- A toy's vertical drive shaft crosses above a horizontal wheel axle; this gear takes the drive round the corner and slows it by 1.6.
- Datum: the point where the shaft's line crosses the axle's.
- Pinion on the shaft: 10 teeth, module 0.7, 20 degrees, profile shift +0.3, 8.8 mm over its tips. Its lower face is 5.6 mm above the axle and it is 4 mm high.
- Axle: 2 mm steel, knurled where the gear grips. It turns with the gear.
- The driven wheel's flat inner face belongs 8.5 mm from the datum on the gear's side, and is pushed home against the gear.
- On the other side a loose wheel must be kept from coming closer than about 8.4 mm.
- The floor of the housing is 7.3 mm below the axle, with a recess 0.4 mm deep under the gear's rim as room for a gate mark there.
- Torque on the axle: 24 mN m running, 90 mN m stalled. Greased, indoors.
- Quantity: 100,000 a year.

Sixteen teeth against ten give the 1.6. Moulded acetal suits greased sliding teeth, and a mould makes face teeth as easily as spur ones.

The teeth work between radii of 5.6 and 6.9 mm. On a crown gear the flank angle grows outward, here from 20 to 40 degrees, and at 6.9 mm the tooth's top is only 0.2 mm wide, so more width would gain nothing. At stall, 90 mN m at 6.25 mm is 14 N. All of it at the tip of one tooth, 1.7 mm thick at its narrow end, bends the root to about 35 MPa. A rim behind the inner ends adds support.

The disc is 1.4 mm thick and 14.2 mm across, which clears the floor. A hub reaches back 3.9 mm to seat the driven wheel, and a slim sleeve runs under the pinion to 8.4 mm on the far side to place the loose one. Only 6.9 mm of the bore grips the axle, at 1.95 mm; the rest of the sleeve is bored 2.2 mm and clears it.

CAD program (FreeCAD, mm):

```python
"""Crown gear. The origin is on the axle at the teeth's roots, 4.6 from the brief's datum; z runs along the axle toward the shaft and the loose wheel."""

import math
import FreeCAD as App
import Part
from FreeCAD import Vector

CORE_DRAFT = 0.6
PLAY = 0.2
RUN_D = 2.2
PRESS_D = 1.95
WHEEL_W = 5
WHEEL_X = 11
PINION = 10
SHIFT = 0.3
BACKLASH = 0.15
CROWN_MODULE, CROWN_TEETH = 0.7, 16
CROWN_X = CROWN_MODULE * PINION / 2


def rod(start, end, d, draft=0.0):
    """A round pin of diameter d at its start, which widens by the draft toward its end."""
    start = Vector(*start)
    way = Vector(*end) - start
    if draft:
        return Part.makeCone(d / 2, d / 2 + way.Length * math.tan(math.radians(draft)), way.Length, start, way)
    return Part.makeCylinder(d / 2, way.Length, start, way)


def rod_z(x, y, z0, z1, d, draft=0.0):
    return rod((x, y, z0), (x, y, z1), d, draft)


def involute(angle):
    return math.tan(angle) - angle


def tooth_half_angle(module, count, shift, r):
    """Half the angle that an involute tooth of 20 degrees takes up at radius r."""
    pitch, angle = module * count / 2, math.radians(20)
    thick = module * (math.pi / 2 + 2 * shift * math.tan(angle)) - BACKLASH / 2
    return thick / 2 / pitch + involute(angle) - involute(math.acos(min(pitch * math.cos(angle) / r, 1)))


def bore(d, high):
    """A shaft's hole with a lead-in at both ends."""
    return [rod_z(0, 0, 0, high, d), rod_z(0, 0, 0.2, -0.1, d, 40), rod_z(0, 0, high - 0.2, high + 0.1, d, 40)]


CROWN_ROOT, CROWN_TIP, CROWN_RADII, CROWN_HUB = 4.6, 3.05, (5.6, 6.9), 3  # from the pinion's axis; the teeth's ends
CROWN_RIM = (3.9, 5.1)  # radii of a rim that backs the teeth's inner ends
CROWN_BACK = WHEEL_X - WHEEL_W / 2 - CROWN_ROOT  # the drive wheel is pressed home against the hub
CROWN_SLEEVE = WHEEL_X - WHEEL_W / 2 + CROWN_ROOT - PLAY / 2  # a sleeve keeps the free wheel in its place
CROWN_HIGH = CROWN_ROOT - CROWN_TIP
OVERLAP = 0.1  # the flanks run on past root and tip; the disc hides the one end, a flat cut trims the other


def crown_tooth_section(r):
    """The rack tooth that the pinion rolls on at this radius of the crown."""
    rolling = r * PINION / CROWN_TEETH
    slope = math.tan(math.acos(min(CROWN_X * math.cos(math.radians(20)) / rolling, 1)))
    half = lambda x: math.pi * r / CROWN_TEETH - rolling * tooth_half_angle(CROWN_MODULE, PINION, SHIFT, rolling) - (rolling - x) * slope - BACKLASH / 3
    low, top = min(half(CROWN_ROOT), 0.92 * math.pi * r / CROWN_TEETH), max(half(CROWN_TIP), 0.1)
    more = (low - top) / CROWN_HIGH * OVERLAP
    low, top = low + more, top - more
    z0, z1 = -OVERLAP, CROWN_HIGH + OVERLAP
    return Part.makePolygon([Vector(r, -low, z0), Vector(r, low, z0), Vector(r, top, z1), Vector(r, -top, z1), Vector(r, -low, z0)])


inner, outer = (crown_tooth_section(r) for r in CROWN_RADII)
tooth = Part.makeLoft([inner, outer], True, True)
tooth = tooth.fuse(Part.Face(inner).extrude(Vector(CROWN_RIM[1] - 0.3 - CROWN_RADII[0], 0, 0)))
tooth = tooth.common(Part.makeBox(10, 10, CROWN_HIGH + 1, Vector(0, -5, -1)))
teeth = [tooth.rotated(Vector(0, 0, 0), Vector(0, 0, 1), (i + 0.5) * 360 / CROWN_TEETH) for i in range(CROWN_TEETH)]

disc = Part.makeCylinder(CROWN_RADII[1] + 0.2, 1.4, Vector(0, 0, -1.4))
rim = rod_z(0, 0, 0, CROWN_HIGH, 2 * CROWN_RIM[1]).cut(rod_z(0, 0, 0, CROWN_ROOT, 2 * CROWN_RIM[0], 3))
rim = rim.rotated(Vector(0, 0, 0), Vector(0, 0, 1), 180 / CROWN_TEETH)  # its seam lies inside a tooth
hub = rod_z(0, 0, -CROWN_BACK, -1, 4.6, 1)
sleeve = rod_z(0, 0, CROWN_SLEEVE, -1, 4.3, CORE_DRAFT)
crown = disc.multiFuse([rim, hub, sleeve] + teeth).removeSplitter()

for hole in bore(PRESS_D, CROWN_BACK + CROWN_HUB)[:2]:
    crown = crown.cut(hole.translated(Vector(0, 0, -CROWN_BACK)))
crown = crown.cut(rod_z(0, 0, CROWN_HUB, CROWN_SLEEVE, RUN_D, CORE_DRAFT))

result = crown.removeSplitter()
Part.show(result)
```
